The front of a 25 g camera module holds the lens in line with the image sensor. Datum: optical axis z, forward; z = 0 at the joint with the body; y up; mm.

- Lens: M12 x 0.5 thread from z = 7.1 to 11.4, head 14.1 across from z = 12.5 to 15, rear barrel 7.4 across back to z = 2.6. Focusing moves it up to 0.4 either way.
- Body: 19 square, cavity 16.4 wide, M1.6 threads at (±7.25, ±7.25).
- Sensor board: front face at z = -1, on M2 studs at (±5.7, 0). The sensor is up to 7.4 x 6.6 and 1.2 high.
- Common 19 mm mount: M2 threads at z = 2.25, 8 apart, on both sides and the top.
- Load 1.2 N in flight, plus knocks. Dry weather.
- 1,500 a year.

Lens thread and bezel must share one axis, so they are turned together from 6061. The 19 mm square is milled afterwards, and the part is anodised.

A spigot of 16.3 mm, 1 mm long, centres the nose in the body's cavity. The M12 thread runs from z = 6.5 to 12.1, so it engages the lens over its full 4.3 mm. The bezel bore is 14.3 mm and ends at z = 12.1, which leaves 0.4 mm under the lens head for focusing.

Behind the lens a pocket 8.2 mm square and 1.6 mm deep clears the larger sensor by 0.4 mm at the sides and in front. That leaves only 0.6 mm between the pocket and the stud threads.

The flange is 4.5 mm thick to hold the M2 mounting threads. Those in the sides are 3.6 mm deep. The top ones stop at 2.4 mm and stay about 1.5 mm from them. Ahead of the flange the shape tapers to 16.2 mm, with corner notches for the screw heads.

CAD program (CadQuery, mm):

```python
"""Camera nose."""

from math import radians, sqrt, tan
import cadquery as cq

SIDES = (1, -1)  # left, right
PITCH = {1.6: 0.35, 2: 0.4, 3: 0.5, 5: 0.8}
M16_CLEAR = 1.8
TAP_RUNOUT = 2  # pitches of core hole under a blind thread
CAM_W, CAM_CORNER, CAM_SCREW = 19, 1.2, 14.5  # 19 mm: the standard width of a micro FPV camera
FLANGE_L, NOSE_L, NOSE_D, SCALLOP_R = 4.5, 15, 16.2, 1.7
NOSE_ROOT_D = sqrt(2) * (CAM_W - CAM_CORNER)
SPIGOT_D, SPIGOT_L, APERTURE_D = 16.3, 1, 7.8
LENS_M, LENS_PITCH = 12, 0.5  # M12 x 0.5 board-lens mount
BEZEL_D, LENS_SEAT, LENS_THREAD_END, LENS_BORE_END = 14.3, 12.5, 6.5, 5.3
FOCUS_TRAVEL = 0.4  # the lens screws in this far past its place, or out, and is then locked
BEZEL_FLOOR = LENS_SEAT - FOCUS_TRAVEL
MOUNT_PITCH, MOUNT_THREAD, TOP_THREAD = 8, 3.6, 2.4
CAM_POST_X = 5.7
CAM_POST_THREAD = 3
SENSOR_POCKET = 8.2
SENSOR_POCKET_DEPTH = 1.6


def turned(profile):
    """A solid about z from its half section of (radius, z)."""
    return cq.Workplane("XZ").polyline(profile).close().revolve(360, (0, 0, 0), (0, 1, 0))


def core_depth(m, depth):
    return depth + TAP_RUNOUT * PITCH[m]


def tapped_hole(m, depth):
    """The room of a blind tapped hole below z = 0: thread, core hole and drill point."""
    core, end = (m - PITCH[m]) / 2, core_depth(m, depth)
    return turned([(0, 0), (m / 2, 0), (m / 2, -depth), (core, -depth), (core, -end), (0, -end - core * tan(radians(31)))])


CORNERS = [(x * CAM_SCREW / 2, y * CAM_SCREW / 2) for x in SIDES for y in SIDES]
CAM_POSTS = [((side * CAM_POST_X, 0, -SPIGOT_L), (0, 0, -1), CAM_POST_THREAD) for side in SIDES]
MOUNT_HOLES = [((side * CAM_W / 2, s * MOUNT_PITCH / 2, FLANGE_L / 2), (side, 0, 0), MOUNT_THREAD) for side in SIDES for s in SIDES] + \
              [((s * MOUNT_PITCH / 2, CAM_W / 2, FLANGE_L / 2), (0, 1, 0), TOP_THREAD) for s in SIDES]


def corner_notches():
    """Room for the four screw heads, open to the corners."""
    return (
        cq.Workplane("XY", origin=(0, 0, FLANGE_L))
        .polarArray(CAM_SCREW / sqrt(2) + 3, 45, 360, 4)
        .slot2D(6 + 2 * SCALLOP_R, 2 * SCALLOP_R)
        .extrude(NOSE_L)
    )


def sensor_pocket():
    return (
        cq.Workplane("XY", origin=(0, 0, -SPIGOT_L))
        .box(SENSOR_POCKET, SENSOR_POCKET, SENSOR_POCKET_DEPTH, centered=(True, True, False))
        .edges("|Z")
        .fillet(1.3)
    )


core = (LENS_M - LENS_PITCH) / 2
nose = (
    turned([(APERTURE_D / 2, -SPIGOT_L), (SPIGOT_D / 2, -SPIGOT_L), (SPIGOT_D / 2, 0), (NOSE_ROOT_D / 2, 0), (NOSE_ROOT_D / 2, FLANGE_L), (NOSE_D / 2, NOSE_L),
            (BEZEL_D / 2, NOSE_L), (BEZEL_D / 2, BEZEL_FLOOR), (LENS_M / 2, BEZEL_FLOOR), (LENS_M / 2, LENS_THREAD_END), (core, LENS_THREAD_END), (core, LENS_BORE_END),
            (APERTURE_D / 2, LENS_BORE_END)])
    .intersect(cq.Workplane("XY").box(CAM_W, CAM_W, 3 * NOSE_L))
    .cut(corner_notches())
    .cut(sensor_pocket())
    .cut(cq.Workplane("XY").pushPoints(CORNERS).circle(M16_CLEAR / 2).extrude(2 * NOSE_L, both=True))
)
for mouth, outward, depth in MOUNT_HOLES + CAM_POSTS:
    place = cq.Plane(origin=mouth, normal=outward).location
    nose = nose.cut(tapped_hole(2, depth).val().moved(place))

result = nose
```
